Inside a hollow robot wrist, torque passes round a bend between two shafts at a ratio of 1:1. The shafts leave their crossing point at 120° to each other. I need the gear that sits on the driving hub; measure everything from the crossing.

The hub is 60 mm across and ends at 34 mm, with six M3 threads on a 53 mm circle. A bearing ring of 60 mm bore and 67 mm outside sits on it from 38 mm on, with a 0.5 mm shim in front. The gear's screws must clamp that ring. A larger ring gear surrounds yours: it is open to 96 mm across as far as 31 mm from the crossing, and to 71 mm beyond. A hose liner of 44.6 mm goes through the middle and stands still.

Peak torque is 60 N m in both directions, in grease. Play in the mesh shows at the spray nozzle. Make 300 a year.

Equal gears on shafts 120° apart each have a 60° pitch cone. I choose 32 teeth of module 2.5 with a 9 mm face. The head comes to 82.5 mm across and fits inside the 96 mm opening, while the 45 mm bore still clears the liner.

At the middle of the teeth the radius is 36 mm, so 60 N m is 1.7 kN. On one tooth that gives about 195 MPa in bending, which 42CrMo4 with hardened teeth bears. The blank is turned, the teeth are milled and hardened, and the register is ground last so that it runs true.

Behind the head the gear steps down to 66 mm at 29 mm from the crossing, before the surrounding bore narrows to 71. The register of 60.05 mm slides over the hub. Its floor lies at 33.7 mm, 0.3 mm short of the hub's end, so the six sunk M3 screws press gear, shim and bearing ring together.

No key or dowel joins gear and hub, so the torque passes by friction through that ring, at a radius of about 31 mm. At a friction of 0.12, 60 N m needs 16 kN, or 2.7 kN a screw. M3 screws of class 8.8 give about 2.3 kN each and would slip at 51 N m, which adds play at the nozzle. So I choose screws of class 12.9, tightened to 2.1 N m on faces wiped free of grease: at 3.9 kN each they hold 87 N m, and still 65 N m if the wrench leaves them a quarter short.

CAD program (build123d, mm):

```python
"""Tool bevel gear."""

import math
from collections import namedtuple
from functools import cache
from types import SimpleNamespace as Sizes
from build123d import *

OBLIQUE = 60
PITCH = {3: 0.5, 4: 0.7, 5: 0.8, 6: 1, 8: 1.25, 10: 1.5, 12: 1.75, 16: 2, 20: 2.5}
CLEAR = {3: 3.4, 4: 4.5, 5: 5.5, 6: 6.6, 8: 9, 10: 11, 12: 13.5, 16: 17.5}
SINK = {3: 6, 4: 7.5, 5: 10, 6: 11, 8: 15, 10: 18, 12: 20, 16: 28}
LEAD_IN = 0.5
Holes = namedtuple("Holes", "kind d depth places")


def facing(way, level=0):
    """The frame of a face that looks along "+X", "-Y" ...; its x is the piece's x, or y on the X faces."""
    k = "XYZ".index(way[1])
    normal = Vector(*(i == k for i in range(3)))
    return Location(Plane(normal * level, x_dir=(0, 1, 0) if k == 0 else (1, 0, 0), z_dir=normal * int(way[0] + "1")))


def spots(way, level, points):
    """Places on such a face, each given by the piece's other two coordinates."""
    k = "XYZ".index(way[1])
    return [Pos(*p[:k], level, *p[k:]) * facing(way) for p in points]


def circle_of(d, count, start=0):
    return [(d / 2 * math.cos(a), d / 2 * math.sin(a)) for a in (math.radians(start + 360 * k / count) for k in range(count))]


def sunk(size, deep, through, places):
    """Counterbored holes for cap screws."""
    return [Holes("drill", CLEAR[size], through, places), Holes("sink", SINK[size], deep, places)]


def rod(d, z0, z1):
    return Solid.make_cylinder(d / 2, z1 - z0, Plane.XY.offset(z0))


def drill(table):
    """Cuts a table of holes from the part being built."""
    for kind, d, depth, places in table:
        cutters = [Solid.make_cone(0, d / 2, d / 2, Plane.XY.offset(-d / 2))] if kind == "cone" else [rod(d, -depth, 0)]
        if kind == "tap":
            cutters.append(rod(d - PITCH[d], -depth - 2 * PITCH[d], -depth))
        for cutter in cutters:
            add([p * cutter for p in places], mode=Mode.SUBTRACT)


def steps(*sizes):
    """A stepped turned face as (diameter, z) corners, from z, diameter, z, diameter ... z."""
    return [(d, z) for k, d in enumerate(sizes[1::2]) for z in (sizes[2 * k], sizes[2 * k + 2])]


def lathe(outside, inside=(), edge=LEAD_IN):
    """The outside and the bore of a turned piece, with a lead-in on every square outer corner."""
    def eased(line, way):
        out = []
        for k, (d, z) in enumerate(line):
            before = line[k - 1] if k else (d - way * 9, z)
            after = line[k + 1] if k + 1 < len(line) else (d - way * 9, z)
            if before[1] == z and after[0] == d and way * (d - before[0]) > 3 * edge:
                out += [(d - way * 2 * edge, z), (d, z + edge)]
            elif after[1] == z and before[0] == d and way * (d - after[0]) > 3 * edge:
                out += [(d, z - edge), (d - way * 2 * edge, z)]
            else:
                out.append((d, z))
        return out
    return Sizes(outside=eased(list(outside), 1), inside=eased(list(inside), -1))


def turned(profile, holes=()):
    bore = profile.inside or [(0, profile.outside[0][1]), (0, profile.outside[-1][1])]
    with BuildPart() as piece:
        with BuildSketch(Plane.XZ):
            Polygon(*[(d / 2, z) for d, z in profile.outside + bore[::-1]], align=None)
        revolve(axis=Axis.Z)
        drill(holes)
    return piece.part


PRESSURE = math.radians(20)


def half_tooth(module, teeth, r, backlash):
    """Half the angle that an involute tooth fills at radius r."""
    pitch = module * teeth / 2
    slope = math.acos(min(pitch * math.cos(PRESSURE) / r, 1))
    return (math.pi * module / 2 - backlash) / (2 * pitch) + math.tan(PRESSURE) - PRESSURE - math.tan(slope) + slope


WRIST_BACKLASH = 0.04  # modules a mesh, in the wrist's spur and bevel gears, which is 0.5 each way at the nozzle; the pairs are lapped after hardening, a step that their programs leave out
WRIST_BORE = 45
RACE_Z, INNER_RACE_Z, JOINT_Z = 42, 38, 52  # where the main and the inner bearings begin, and the joint's face
SHIM_T, NIP = 0.5, 0.3
BEND_END, TOOL_END = INNER_RACE_Z + NIP, 34  # end faces of the spigots that carry the bend and tool bevel gears
LARGE_SCREWS, SMALL_SCREWS, FLANGE_SCREWS = circle_of(88, 8), circle_of(53, 6), circle_of(91, 6, 30)
CONE, BEVEL_MODULE, BEVEL_FACE, BEVEL_ROOT = math.radians(90 - OBLIQUE / 2), 2.5, 9, 1.15


def on_cone(distance, height):
    """Radius and z of a point that lies so far along the pitch cone and so high above it."""
    return distance * math.sin(CONE) + height * math.cos(CONE), distance * math.cos(CONE) - height * math.sin(CONE)


def bevel_sizes(teeth, back, bore):
    """A ring bevel gear with its apex at the origin. back and bore go on from the toothed head, back as z, diameter, z ..., bore as diameter, z ..."""
    far = BEVEL_MODULE * teeth / 2 / math.sin(CONE)
    toe = 1 - BEVEL_FACE / far
    (r0, z0), (r1, z1), (r2, web) = on_cone(far * toe, BEVEL_MODULE * toe), on_cone(far, BEVEL_MODULE), on_cone(far * toe, -BEVEL_ROOT * BEVEL_MODULE * toe - 0.5)
    return Sizes(teeth=teeth, far=far, toe=toe, web=web, register=bore[2:3], profile=lathe([(2 * r0, z0), *steps(z1, 2 * r1, *back)], [(2 * r0 - 0.8, z0), (2 * r2, web), *steps(web, *bore)], 0.4))


def bevel_flank(g, height):
    """Half the width of a gap at the heel, so high above the pitch cone."""
    teeth = g.teeth / math.cos(CONE)
    r = BEVEL_MODULE * teeth / 2 + height
    return r * (math.pi / teeth - half_tooth(BEVEL_MODULE, teeth, r, WRIST_BACKLASH * BEVEL_MODULE / 2))


def bevel_gear(g):
    def section(share):
        left, right = ([Vector(on_cone(g.far, h)[0], way * bevel_flank(g, h), on_cone(g.far, h)[1]) * share for h in (-BEVEL_ROOT * BEVEL_MODULE, 0, 1.2 * BEVEL_MODULE)] for way in (1, -1))
        return Wire([Edge.make_three_point_arc(*left), Edge.make_line(left[2], right[2]), Edge.make_three_point_arc(*right[::-1]), Edge.make_line(right[0], left[0])])
    gap = Solid.make_loft([section(g.toe - 0.04), section(1.1)], ruled=True)
    with BuildPart() as gear:
        add(turned(g.profile, g.holes))
        add([Rot(0, 0, 360 * (k + 0.5) / g.teeth) * gap for k in range(g.teeth)], mode=Mode.SUBTRACT)
    return gear.part


BEND_BEVEL = bevel_sizes(46, (40, 115, RACE_Z), (71, INNER_RACE_Z, 100, RACE_Z))
TOOL_BEVEL = bevel_sizes(32, (29, 66, INNER_RACE_Z - SHIM_T), (WRIST_BORE, TOOL_END - NIP, 60.05, INNER_RACE_Z - SHIM_T))  # drives by friction: M3 screws of class 12.9, 2.1 N m, on faces free of grease
FLANGE_BEVEL = bevel_sizes(32, (33, 85, RACE_Z), (WRIST_BORE, INNER_RACE_Z - NIP, 80.05, RACE_Z))
for gear, size, seat, back, pattern in ((BEND_BEVEL, 4, 34.5, INNER_RACE_Z, LARGE_SCREWS), (TOOL_BEVEL, 3, 29, TOOL_END - NIP, SMALL_SCREWS), (FLANGE_BEVEL, 3, 32, INNER_RACE_Z, SMALL_SCREWS)):
    gear.holes = sunk(size, seat - gear.web, back - gear.web, spots("-Z", gear.web, pattern))


@cache
def make_tool_bevel_gear():
    return bevel_gear(TOOL_BEVEL)


result = make_tool_bevel_gear()
```
